A gearbox above turns a telescopic shaft through a cardan joint, and this part is the joint's driving half. Heights count upward from the joint's centre. The gearbox shaft is 14 mm, ends at 46 mm, steps up to 17 mm at 67 mm, and has a 5 mm cross hole at 54 mm. The cardan's cross is 16.9 mm across and turns in needle cups 8 mm across and 8 mm long. The fork on the other side is 33 mm across, its ears reach 6 mm past the centre, and it tilts up to 43.5 degrees. Peak torque is 15 N m, reversing, and a crash brings 2.4 kN along the axis. It has to be changeable with hand tools. One per robot makes 200 a year.

No play may arise on the shaft, so I use a close 14 mm bore and a 5 mm spring pin that can be driven out. At 15 N m each shear plane of the pin carries 15 / 0.014 = 1.1 kN. The fork ends at 67 mm against the shaft's step, so a crash push goes into that step at about 40 MPa and not through the pin.

The ears are 17 mm apart and 8 mm thick, the length of a needle cup, and 12 mm wide round its bore. In a crash pull each carries 1.2 kN over about 4 × 7.2 mm, or 42 MPa, which 7075-T6 takes easily. The throat lies at 18 mm: at full tilt the other fork's ear rises to 16.5 sin 43.5° + 6 cos 43.5° = 15.7 mm. The outside is turned to 33 mm from bar; slot and ears are milled with 4 mm radii at their roots.

CAD program (build123d, mm):

```python
"""Drive fork."""

from build123d import *

LEAD, SMALL_LEAD = 0.5, 0.3  # lead-in chamfers
BOND = 0.2  # play of bonded spigots, on the diameter
PIN_PRESS = 0.02
TWIST_SHAFT = 14
FORK_D, FORK_GAP, FORK_EAR, FORK_THROAT, FORK_TIP, FORK_ROOT = 33, 17, 12, 18, 5, 4
FORK_SHOULDER, FORK_SPIGOT = 22, 24
SEATS = {"hub": (13, 17, 26, 33), "drive": (TWIST_SHAFT, 44, 54, 67)}  # of the forks on shafts: bore, its floor, cross pin, end
CROSS_PIN_D = 5
NEEDLE_D = 8
INNER_BORE = 17


def rounded_outline(points):
    """A face through points (x, y) or (x, y, corner radius)."""
    with BuildSketch(mode=Mode.PRIVATE) as outline:
        with BuildLine():
            Polyline(*[p[:2] for p in points], close=True)
        make_face()
        for x, y, radius in (p for p in points if len(p) > 2):
            fillet(outline.vertices().sort_by_distance((x, y, 0))[0], radius)
    face = outline.sketch_local.face()
    return face if face.normal_at().Z > 0 else -face


def drills(points, d, z0, z1, plane=Plane.XY):
    """Cylinders from z0 to z1 of a plane, to be subtracted as holes."""
    return [plane.location * Pos(x, y, min(z0, z1)) * Solid.make_cylinder(d / 2, abs(z1 - z0)) for x, y in points]


def lead_in(d, z, way, plane=Plane.XY, size=LEAD):
    """The chamfer at the mouth of a bore that runs from z along way (1 or -1), to be subtracted."""
    return plane.location * Solid.make_cone(d / 2 + size, d / 2, size, Plane((0, 0, z), z_dir=(0, 0, way)))


def fork_profile(kind):
    """A fork's turned outside, from the end of its shank to the tips of its ears."""
    rim, tips = FORK_D / 2, (FORK_D / 2, -FORK_EAR / 2)
    if kind in SEATS:
        end = SEATS[kind][3]
        return [(rim - 2, end), (rim, end - 2), tips]
    end, spigot = FORK_SHOULDER + FORK_SPIGOT, (INNER_BORE - BOND) / 2
    if kind == "outer":
        return [(rim - LEAD, end), (rim, end - LEAD), tips]
    return [(spigot - LEAD, end), (spigot, end - LEAD), (spigot, FORK_SHOULDER), (rim, FORK_SHOULDER), tips]


def fork(kind, *holes):
    outside, tip, gap = fork_profile(kind), -FORK_EAR / 2, FORK_GAP / 2
    slot = rounded_outline([(-gap, 2 * tip), (gap, 2 * tip), (gap, FORK_THROAT, FORK_ROOT), (-gap, FORK_THROAT, FORK_ROOT)])
    flanks = rounded_outline([(-FORK_D, 2 * tip), (FORK_D, 2 * tip), (FORK_D, FORK_THROAT), (-tip, FORK_THROAT, FORK_ROOT), (-tip, tip, FORK_TIP),
                              (tip, tip, FORK_TIP), (tip, FORK_THROAT, FORK_ROOT), (-FORK_D, FORK_THROAT)])
    with BuildPart() as part:
        revolve(Plane.YZ * rounded_outline([(0, outside[0][1]), *outside, (0, tip)]), Axis.Z)
        extrude(Plane.XZ * slot, FORK_D, both=True, mode=Mode.SUBTRACT)
        extrude(Plane.YZ * flanks, FORK_D, both=True, mode=Mode.SUBTRACT)
        for hole in (*drills([(0, 0)], NEEDLE_D - PIN_PRESS, -FORK_D, FORK_D, Plane.YZ), *holes):  # R6 for the needle cups
            add(hole, mode=Mode.SUBTRACT)
    return part.part


def shaft_seat(kind):
    """The bore and the cross hole of a fork that is pinned to a shaft."""
    bore, floor, pin, end = SEATS[kind]
    return [*drills([(0, 0)], bore - 1, 0, end), *drills([(0, 0)], bore, floor, end), lead_in(bore, end, -1, size=SMALL_LEAD), *drills([(0, pin)], CROSS_PIN_D, -FORK_D, FORK_D, Plane.XZ)]


result = fork('drive', *shaft_seat('drive'))
```
